The last piece of a robot arm carries the customer's gripper and houses a small circuit board. Zero is the seam to the wrist, z runs down, and angles start at the tool's dowel and run counter-clockwise, seen from above.

- Above: a turning spigot, 83.94 mm in diameter and 16 long, with eight radial M4 threads at z 6.5, from 22.5° on. A rubber band, 13 mm wide on a 92 mm seat, covers the screws. The wrist is 94 mm in diameter.
- Below: ISO 9409-1-50-4-M6.
- Board: 58 mm in diameter, underside at z 18, two M2.5 screws on a 48 mm circle at 160° and 340°. Leads need 7 mm under it.
- A socket at 90° and a push button at 20°, both M8 x 1 with 8 mm of thread, point outward at z 22. Their leads run inward.

Gripper and carton pull with up to 400 N; with the tool held level they bend the joint with 85 N m. Keep it short, since every millimetre adds leverage. 200 a year.

Almost every face here is round and must run true to the one above, so the flange is turned from 6061-T6 bar, then drilled, tapped and reamed in a jig. It is 34 mm high in all.

At the top an 84 mm socket, 16 mm deep, takes the spigot. Eight countersunk holes pass its wall, under the band's seat. With 85 N m the worst M4 screw carries 4 x 85 / (8 x 0.084) = 510 N.

A shelf at z 18 bears the board. Below it a room 40 mm wide and 7 mm deep takes the leads, over a 3 mm floor. The four M6 threads start on the lower face and rise beside this room, with 2 mm of metal between, so room and threads overlap in height.

The lower face has the standard's 63 mm spigot, 31.5 mm recess, M6 threads on 50 mm and 6 mm dowel hole. Each M8 x 1 port continues as a 4 mm hole into the room.

The part in FreeCAD (millimetres):

```python
"""Tool flange. Zero is the seam to the wrist, but here z runs up: the lower face lies at z = -34."""

import math

import FreeCAD as App
import Part
from FreeCAD import Vector

LEAD_IN = 0.6  # chamfer on spigots, bores and shaft ends
PITCH = {2.5: 0.45, 6: 1}
CLEAR = {4: 4.5}
SUNK = 0.4  # a countersunk head lies so far under the face
neck = 94  # diameter of the output end and of the side port
spigot = 84  # coupling
spigot_l = 16
spigot_bore = 64
band = 13
band_t = 1
radial = (4, 12, 8)  # thread, length, count
TOOL_L, TOOL_SPIGOT, TOOL_FACE, TOOL_PCD, TOOL_RECESS = 28, 63, 34, 50, 31.5
TOOL_FIT = 0.03  # the 63 mm spigot is drawn so much smaller, within its h8 (0 to -0.046)
TOOL_SEAT = 18
TOOL_ROOM = 25
TOOL_ROOM_D = 40
TOOL_BOARD_PCD = 48
TOOL_SOCKET_Z = 22
TOOL_SOCKET_L = 8
TOOL_PORT_THREAD, TOOL_PORT_PITCH = 8, 1  # M8 x 1, as on the socket (IEC 61076-2-104) and on the button
TOOL_SOCKET_ANGLE, GUIDE_BUTTON_ANGLE = 90, 20  # the arm is led by hand while this button is held
Z = Vector(0, 0, 1)


def half_section(points):
    """(diameter, z) corners of a turned piece; a third number chamfers that corner."""
    corners = [Vector(p[0] / 2, 0, p[1]) for p in points]
    section = []
    for k, (p, corner) in enumerate(zip(points, corners)):
        neighbours = corners[k - 1], corners[(k + 1) % len(corners)]
        section += [corner + (n - corner).normalize() * p[2] for n in neighbours] if len(p) > 2 else [corner]
    return section


def spin(points):
    section = half_section(points)
    face = Part.Face(Part.makePolygon(section + section[:1]))
    return face.revolve(Vector(0, 0, 0), Z, 360)


def polar(d, angle, z=0):
    a = math.radians(angle)
    return Vector(d / 2 * math.cos(a), d / 2 * math.sin(a), z)


def circle_of(d, count, z=0, start=0):
    return [polar(d, start + k * 360 / count, z) for k in range(count)]


def clearance(at, way, m, depth):
    """A clearance hole with a countersink."""
    d = CLEAR[m]
    sink = round(2.24 * m + 2 * SUNK, 1)
    return [Part.makeCylinder(d / 2, depth, at, way),
            Part.makeCone(sink / 2, d / 4, sink / 2 - d / 4, at, way)]


def tapped(at, way, m, depth, pitch=0):
    """A blind tapped hole: the core runs three pitches deeper than the thread."""
    pitch = pitch or PITCH[m]
    d = round((m - pitch) * 20) / 20
    return [Part.makeCylinder(d / 2, depth + 3 * pitch, at, way),
            Part.makeCylinder(m / 2, depth, at, way)]


def socket_bores():
    """The screw holes of a coupling's socket; its mouth lies on z = 0 and looks up."""
    bores = []
    for p in circle_of(neck - 2 * band_t, radial[2], -band / 2, 180 / radial[2]):
        bores += clearance(p, Vector(-p.x, -p.y, 0), radial[0], (neck - spigot) / 2)
    return bores


def tool_port_bores(angle):
    """The socket or the button on the flange's rim."""
    mouth = polar(neck, angle, -TOOL_SOCKET_Z)
    way = polar(2, angle + 180)
    thread = tapped(mouth, way, TOOL_PORT_THREAD, TOOL_SOCKET_L + 1.5, pitch=TOOL_PORT_PITCH)
    return thread + [Part.makeCylinder(2, (neck - TOOL_ROOM_D) / 2 + 1, mouth, way)]


def tool_flange_profile():
    seat = neck - 2 * band_t
    return [
        (spigot, 0, LEAD_IN),
        (seat, 0, 0.3),
        (seat, -band),
        (neck, -band),
        (neck, -TOOL_L, 1.5),
        (TOOL_SPIGOT - TOOL_FIT, -TOOL_L),
        (TOOL_SPIGOT - TOOL_FIT, -TOOL_FACE, 1),
        (TOOL_RECESS, -TOOL_FACE, 1),
        (TOOL_RECESS, -TOOL_L),
        (0, -TOOL_L),
        (0, -TOOL_ROOM),
        (TOOL_ROOM_D, -TOOL_ROOM),
        (TOOL_ROOM_D, -TOOL_SEAT),
        (spigot_bore, -TOOL_SEAT),
        (spigot_bore, -spigot_l),
        (spigot, -spigot_l),
    ]


def tool_flange_bores():
    bores = socket_bores()
    for p in circle_of(TOOL_PCD, 4, -TOOL_FACE, 45):
        bores += tapped(p, Z, 6, 10)
    for p in circle_of(TOOL_BOARD_PCD, 2, -TOOL_SEAT, 160):
        bores += tapped(p, Vector(0, 0, -1), 2.5, 6)
    dowel_bore = Part.makeCylinder(3, 7, Vector(TOOL_PCD / 2, 0, -TOOL_FACE), Z)
    return bores + [dowel_bore] + tool_port_bores(TOOL_SOCKET_ANGLE) + tool_port_bores(GUIDE_BUTTON_ANGLE)


points = tool_flange_profile()
bores = tool_flange_bores()

result = spin(points).cut(bores)
Part.show(result)
```
